This plate presses a row of eight battery cells from the front. Rods draw it back until the row is 609 mm long. It must then bear 6 kN after 1% of cell growth and 10 kN after 2%, spread over a width of 165.

Datum: middle of the lower edge, on the face towards the cells.

- Four M6 rods: ±93 across, 23 and 167 up.
- Two upright M5 studs in the tray: ±90 across, 39 forward when tight, 22 when slack.
- Tongues of the side liners, 1 × 30, passing through: ±87.35 across, centred 95 up.
- Hold-down, resting 190 up: two M6 screws, ±13 across, 17.5 forward; its foot reaches 24 forward.
- Two M6 stand-off insulators, in one row only: 70 left seen from the front, 141.1 and 166.5 up.

The tray is 210 wide inside. The control board's heat plate, 102 wide, stands 37 forward. Dry rooms; 600 a year.

The cells push in the middle and the rods hold at the sides, so the plate is a beam 186 mm between rods. I make it a channel of 4 mm S355, lasered, bent and zinc-plated, with its flanges pointing away from the cells.

It is weakest through the two tapped M6 holes in the top flange. There 6 kN × 25.4 mm = 152 N m on about 750 mm³ gives some 200 MPa. At 10 kN it is 340, just under the yield of 355. Plate of 3 mm would see about 440.

The flanges reach 20, and the top one 24 in the middle, under the hold-down. Its M6 holes start only 3 mm from the bend, so they are made after bending.

Two feet, 22 wide and 49 long, pass on either side of the electronics. Their slots allow the 17 mm of travel plus 1.5. Slots of 4 × 30.4 let the liners' tongues slide.

The part in build123d (millimetres):

```python
"""Press plate. Slides back on its studs as the rods are drawn up. Its feet stand on both sides of the BMS."""

from build123d import *

SHEET = 1.5  # the tray's thickness; MINUS_Z counts from the tray's underside
CLEAR = {3: 3.4, 4: 4.5, 5: 5.5, 6: 6.6, 8: 9}  # ISO 273 clearance holes
CELL_W = 173.7
LINER = 1
TENON_SLOT = (4, 30.4, 1)
PLATE_T, PLATE_W, PLATE_H, PLATE_FLANGE, PLATE_BEND = 4, 202, 190, 20, 7.5
PLATE_LIP = (80, 24)
PRESS_FOOT = (22, 49)
FOOT_CORNER = 3
FOOT_ROOT = 9
PRESS_STUD = (90, 39)
FOOT_STUD = 5
PRESS_TRAVEL, PRESS_SPARE = 17, 1.5  # in its slots: the clamp opens to 626, and the thickest cells, charged, take 622.1 with loose pads
ROD_X, ROD_DZ = 93, 72  # from the plate's middle
RODS = [(side * ROD_X, PLATE_H / 2 + dz) for dz in (-ROD_DZ, ROD_DZ) for side in (-1, 1)]
ROD_D = 6
HOLD_SCREWS_X, HOLD_SCREW_OUT, HOLD_SCREW = (-13, 13), 17.5, 6  # M6, in the plates' top flanges
MINUS_X, MINUS_Z, MINUS_PITCH = -70, 168, 25.4  # two insulators on the press plate carry the minus strap and the black lead's lug
SUPPORTS_Z = (MINUS_Z, MINUS_Z - MINUS_PITCH)
SUPPORT_SCREW = 6


def folded(plane, path, t, r=None):
    """A band t wide on the left of path, with inside radius r at each corner: the section of a bent sheet."""
    r = r or t
    points = [Vector(p) for p in path]
    ways = [(b - a).normalized() for a, b in zip(points, points[1:])]
    lefts = [Vector(-w.Y, w.X) for w in (ways[0], *ways, ways[-1])]
    others = [p + (a + b) * (t / (1 + a.dot(b))) for p, a, b in zip(points, lefts, lefts[1:])]
    with BuildSketch(plane) as section:
        Polygon(*points, *reversed(others), align=None)
        for p, q, a, b in zip(points[1:], others[1:], ways, ways[1:]):
            inside, outside = (q, p) if a.cross(b).Z > 0 else (p, q)
            fillet(section.vertices().sort_by_distance(inside)[0], r)
            fillet(section.vertices().sort_by_distance(outside)[0], r + t)
    return section.sketch


def clamp_plate(foot):
    """A channel whose back presses the cells; foot is the outline of its lower flange. Origin: middle of the back's lower edge; the flanges point to +y."""
    (long, lip), reach = PLATE_LIP, foot.bounding_box().max.Y
    with BuildPart() as part:
        extrude(foot, PLATE_H / 2)
        with BuildSketch(Plane.XY.offset(PLATE_H / 2)):
            Rectangle(PLATE_W, PLATE_FLANGE, align=(Align.CENTER, Align.MIN))
            Trapezoid(long + 2 * lip, lip, 45, align=(Align.CENTER, Align.MIN))
        extrude(amount=PLATE_H / 2)
        extrude(folded(Plane.YZ, [(reach, PLATE_H), (0, PLATE_H), (0, 0), (reach, 0)], PLATE_T, PLATE_BEND), PLATE_W / 2, both=True, mode=Mode.INTERSECT)
        with Locations([(x, HOLD_SCREW_OUT, PLATE_H) for x in HOLD_SCREWS_X]):
            Hole(HOLD_SCREW / 2, PLATE_T)
        with BuildSketch(Plane.XZ):
            with Locations(RODS):
                Circle(CLEAR[ROD_D] / 2)
            with Locations((0, PLATE_H / 2)), GridLocations(CELL_W + LINER, 0, 2, 1):
                RectangleRounded(*TENON_SLOT)
        extrude(amount=-PLATE_T, mode=Mode.SUBTRACT)
    return part.part


with BuildSketch() as foot:
    Rectangle(PLATE_W, PLATE_FLANGE, align=(Align.CENTER, Align.MIN))
    with GridLocations(2 * PRESS_STUD[0], 0, 2, 1):
        Rectangle(*PRESS_FOOT, align=(Align.CENTER, Align.MIN))
    fillet(foot.vertices().sort_by_distance((0, PLATE_FLANGE))[:2], FOOT_ROOT)
    fillet(foot.vertices().group_by(Axis.Y)[-1], FOOT_CORNER)
    with Locations((0, PRESS_STUD[1] - PRESS_TRAVEL / 2)), GridLocations(2 * PRESS_STUD[0], 0, 2, 1):
        SlotCenterToCenter(PRESS_TRAVEL + PRESS_SPARE, CLEAR[FOOT_STUD], rotation=90, mode=Mode.SUBTRACT)
with BuildPart() as part:
    add(clamp_plate(foot.sketch))
    with BuildSketch(Plane.XZ):
        with Locations([(-MINUS_X, z - SHEET) for z in SUPPORTS_Z]):
            Circle(SUPPORT_SCREW / 2)  # in the lower tier, flush studs for the strap's supports are pressed in here
    extrude(amount=-PLATE_T, mode=Mode.SUBTRACT)

result = part.part
```
